Datum: the turning axis (X 0) and the underside of a robot's turret (Y 0); mm, seen from the side.
- Closes the cable opening in the turret's side wall and carries three angled cable connectors.
- Opening: X -55 to 148, Y 100 to 222, in a flat wall of painted iron, which is earthed.
- Wall threads, M6: (-68, 84), (16, 84), (165, 84), (165, 239), (0, 239), (-185, 239), (-185, 187).
- Connectors: one M50 and two M32, anywhere within the opening. Thread necks are 12 long. Lock nuts are 7 thick, 60 and 41 across flats, and must turn freely behind the cover. Connector bases are 62 and 44 across.
- The connectors earth through their nuts' teeth.
- Loads: the tug of moving cables.
- 60 a year, indoors.

The connector necks limit the thickness: 12 mm less a 7 mm nut leaves 5 mm. I use 4 mm aluminium sheet, cut by laser and painted. Bare aluminium does not rust where the nuts' teeth bite through the paint. But the teeth reach only the cover, and paint parts the cover from the turret, so the nuts alone would give the connectors no sure earth. The two M6 screws at (16, 84) and (165, 84) therefore each get a toothed washer under the head, which bites through the cover's paint. These two go in without thread-locking compound, which could insulate them; the washers' teeth keep them tight. I ask the turret's designer to keep their two threads in the wall free of paint.

The outline follows the seven screws, so the plate is L-shaped, with a wing toward the two screws at X -185.

The three holes are 0.5 mm over thread size. Their places come from the nuts, whose corners sweep 69 and 47 mm. The M50 sits at (105, 137) and one M32 at (118, 197), 61.4 mm apart, which leaves 3.1 mm between the nuts as they turn. Each connector can shift 0.25 mm in its hole, so the nuts clear each other by at least 2.5 mm. With the M50 3 mm higher they would have only 0.15 mm between them, and their corners could catch by 0.35 mm. The M50's nut stays 2 mm above the opening's lower edge. The second M32 has the other end of the opening to itself, at (-25, 192). All three nuts stay inside the opening's edges.

The model, in OpenSCAD:

```openscad
// Outlet cover.

$fn = 96;

CLEAR_M6 = 6.6;
COVER = [[-85, 66], [182, 66], [182, 256], [-202, 256], [-202, 170], [-85, 170]];
COVER_OUTER_R = 10;
COVER_INNER_R = 6;
COVER_SCREWS = [[-68, 84], [165, 84], [165, 239], [-185, 239], [-185, 187], [0, 239], [16, 84]];  // those at (16, 84) and (165, 84) earth the cover, by toothed washers
COVER_THICK = 4;
MAIN_OUTLET = [105, 137];  // the lock nuts turn clear of each other and of the opening's edges
BRANCH_OUTLET = [-25, 192];
J2_OUTLET = [118, 197];
OUTLETS = [[MAIN_OUTLET, 50], [BRANCH_OUTLET, 32], [J2_OUTLET, 32]];
OUTLET_CLEAR = 0.5;  // on the diameter
eps = 0.01;

module rounded(outer, inner) {
    offset(r = outer) offset(delta = -outer)
        offset(r = -inner) offset(delta = inner)
            children();
}

module hole(d, depth) {
    translate([0, 0, -eps])
        cylinder(d = d, h = depth + 2 * eps);
}

module turret_cover(outlets = false) {
    difference() {
        linear_extrude(COVER_THICK)
            rounded(COVER_OUTER_R, COVER_INNER_R)
                polygon(COVER);

        for (at = COVER_SCREWS)
            translate(at) hole(CLEAR_M6, COVER_THICK);

        if (outlets)
            for (outlet = OUTLETS)
                translate(outlet[0]) hole(outlet[1] + OUTLET_CLEAR, COVER_THICK);
    }
}

turret_cover(outlets = true);
```
